A high-voltage terminal on the upright back of a vacuum chamber is covered by a removable metal hood, open at the bottom. This part closes the bottom and holds the cable. Positions are from the terminal's axis and the chamber's back face.

1. The hood's side walls are 69 mm apart inside and end 33 mm below the axis. Its outer wall reaches 36 mm below the axis, with its inner face 46.5 mm from the chamber.
2. Leave no gap that a 3 mm rod could enter, yet let the hood come off straight back.
3. Hold an M12 cable gland that points down, 21 mm from the chamber. Its thread is 8 mm long and its nut 6 mm thick.
4. The cable stays clamped when the hood is off.
5. Two M4 weld studs, 8 mm long, stand 22 mm to either side and 45 mm below. They may stray by 0.5 mm.
6. The part must be earthed through its fixing. Indoor air.
7. 200 a year.

Since the cable must stay put without the hood, the wall that carries the gland needs its own foot on the chamber. An L folded from one sheet does that. Bare 5052 aluminium bends without cracking and conducts to the studs.

The sheet is 1.5 mm thick. That leaves 6.5 mm of the gland's thread for its 6 mm nut. The wall is 66 mm wide, 1.5 mm short of the hood on each side, and 45.5 mm high, 1 mm short of the hood's outer wall. Diagonally at the corners the gap is 2.1 mm, and a little more where the bends round off beside the chamber, but with the bracket centred a 3 mm rod can't enter. The hood slides off freely.

The gland's 12.5 mm hole lies 21 mm from the chamber. The foot points downward, away from the terminal, so its nuts can be reached with the hood in place. Its two holes are 5.5 mm for M4, which takes up the scatter of the welded studs. But their play of 0.75 mm and the scatter of 0.5 mm also let the bracket stand 1.25 mm off its place. That would open a corner to about 3.4 mm, and a 3 mm rod could enter. So the bracket's nuts are tightened last, with the hood on and the gaps even, and a 3 mm rod is tried at both corners, close to the chamber where they are widest, with the power off, each time the hood has been fitted.

The model, in build123d:

```python
"""Gland bracket. The origin is on the terminal's axis at the chamber's back face; y points up, z away from the chamber."""

from build123d import *

STUD_HOLE = 5.5
GUARD_W, GUARD_H, GUARD_T, GUARD_EAR, GUARD_STUD_U, GUARD_GLAND_Z = 72, 48, 1.5, 16, 45, 21
BRACKET_STUDS = [(u, -GUARD_STUD_U) for u in (-22, 22)]
CLEAR = {3: 3.4, 4: 4.5, 5: 5.5, 6: 6.6, 8: 9, 10: 10.5, 12: 12.5}
CUT = Mode.SUBTRACT


def plane_at(start, end, axis):
    low, high = sorted((start, end))
    return {"X": Plane.YZ.offset(low), "Y": Plane.XZ.offset(-high), "Z": Plane.XY.offset(low)}[axis]


def along(sketch, start, end, axis="Z", mode=Mode.ADD):
    plane = plane_at(start, end, axis)
    extrude(plane * sketch, amount=abs(end - start), dir=plane.z_dir, mode=mode)


def rod(d, start, end, at=((0, 0),), axis="Z", mode=Mode.ADD):
    with Locations(plane_at(start, end, axis)), Locations(*at):
        Cylinder(d / 2, abs(end - start), align=(Align.CENTER, Align.CENTER, Align.MIN), mode=mode)


def hole(d, start, end, at=((0, 0),), axis="Z"):
    rod(d, start, end, at, axis, CUT)


def folded(line, t, start, end, axis):
    """Sheet of thickness t along a middle line with square turns, bent to an inside radius of t."""
    points = [Vector(p) for p in line]
    normals = [(b - a).normalized().rotate(Axis.Z, 90) for a, b in zip(points, points[1:])]
    shifts = [normals[0], *(a + b for a, b in zip(normals, normals[1:])), normals[-1]]
    left, right = ([p + s * side * t / 2 for p, s in zip(points, shifts)] for side in (1, -1))
    with BuildSketch() as section:
        Polygon(*right, *left[::-1], align=None)
        for k in range(1, len(points) - 1):
            inside, outside = (left, right) if normals[k - 1].cross(normals[k]).Z > 0 else (right, left)
            fillet(section.vertices().sort_by_distance(inside[k])[0], t)
            fillet(section.vertices().sort_by_distance(outside[k])[0], 2 * t)
    along(section.sketch, start, end, axis)


side, flat = (GUARD_W - GUARD_T) / 2, GUARD_W / 2 - 2 * GUARD_T
with BuildPart() as part:
    folded([(-side - GUARD_EAR, GUARD_T / 2), (-side, GUARD_T / 2), (-side, GUARD_H - GUARD_T - 1)], GUARD_T, -flat, flat, "X")
    hole(STUD_HOLE, 0, GUARD_T, BRACKET_STUDS)
    hole(CLEAR[12], -GUARD_W, 0, [(0, GUARD_GLAND_Z)], "Y")

result = part.part
```
